Torches on a welding robot get swapped, so the torch is held between a fixed jaw and this removable one. The origin lies on the torch's axis at the fixed jaw's lower edge; x points away from that jaw.
- Torch barrel: Ø37 mm, of brittle laminate.
- Fixed jaw: 55 mm wide, 30 mm high, its face at x = −0.5. Four M4 threads, 14 mm deep, at y = ±22.5, z = 7.5 and 22.5.
- A knock of 150 N, from any side, hits the nozzle at z = 344.
- The grip must not depend on the barrel's exact diameter.
- One hex key, from the front.
- 1,000 a year.

The jaw must press evenly on laminate and come off from the front. It is milled from 6061-T6, 30 mm high like the fixed jaw, with half of a Ø37 bore, and powder coated.

Its face starts at x = 0.5, which leaves 1 mm between the jaws. The screws therefore always close on the barrel and never on the other jaw.

The worst knock tries to tilt the torch out of the fixed jaw about its lower edge. That is 150 × 344 = 51,600 N·mm, and the upper two screws take about 1 kN each, which M4 bears.

The ears are 12.5 mm thick. A 25 mm screw passes ear and gap and still has 11.5 mm in its thread. Ledges at x = 13 give the heads a flat seat with 1 mm beside them. Between the ledges the back tapers to a 15 mm nose, with 6.5 mm of metal behind the bore.

The part in CadQuery (millimetres):

```python
"""Clamp cap."""

import cadquery as cq

CLEAR = {2.5: 2.9, 3: 3.4, 4: 4.5, 5: 5.5, 6: 6.6, 8: 9}
CLAMP_H = 30
CLAMP_W = 55
CLAMP_GAP = 1
CLAMP_EAR, CLAMP_EAR_Y, CLAMP_NOSE, CLAMP_NOSE_W, CLAMP_SCREW_Y, CLAMP_SCREW_Z, CLAMP_SCREW_X = 14, 18, 25, 15, 22.5, (7.5, 22.5), 13
BARREL_D = 37


def jaw(half):
    outline = [(x, -y) for x, y in half] + half[::-1]
    barrel = cq.Workplane("XY").circle(BARREL_D / 2).extrude(CLAMP_H)
    return cq.Workplane("XY").polyline(outline).close().extrude(CLAMP_H).cut(barrel)


def clamp_screws():
    return [(side * CLAMP_SCREW_Y, z) for side in (-1, 1) for z in CLAMP_SCREW_Z]


# ledges for the screw heads
ledges = (
    cq.Workplane("XY")
    .pushPoints([(CLAMP_SCREW_X, side * (CLAMP_EAR_Y + CLAMP_W / 2)) for side in (-1, 1)])
    .box(CLAMP_NOSE, CLAMP_W, CLAMP_H, centered=(False, True, False))
)

result = (
    jaw([(CLAMP_GAP / 2, CLAMP_W / 2), (CLAMP_EAR, CLAMP_W / 2), (CLAMP_NOSE, CLAMP_NOSE_W / 2)])
    .cut(ledges)
    # cap screws
    .copyWorkplane(cq.Workplane("YZ", origin=(CLAMP_SCREW_X, 0, 0)))
    .pushPoints(clamp_screws())
    .hole(CLEAR[4], CLAMP_SCREW_X - CLAMP_GAP / 2)
)
```
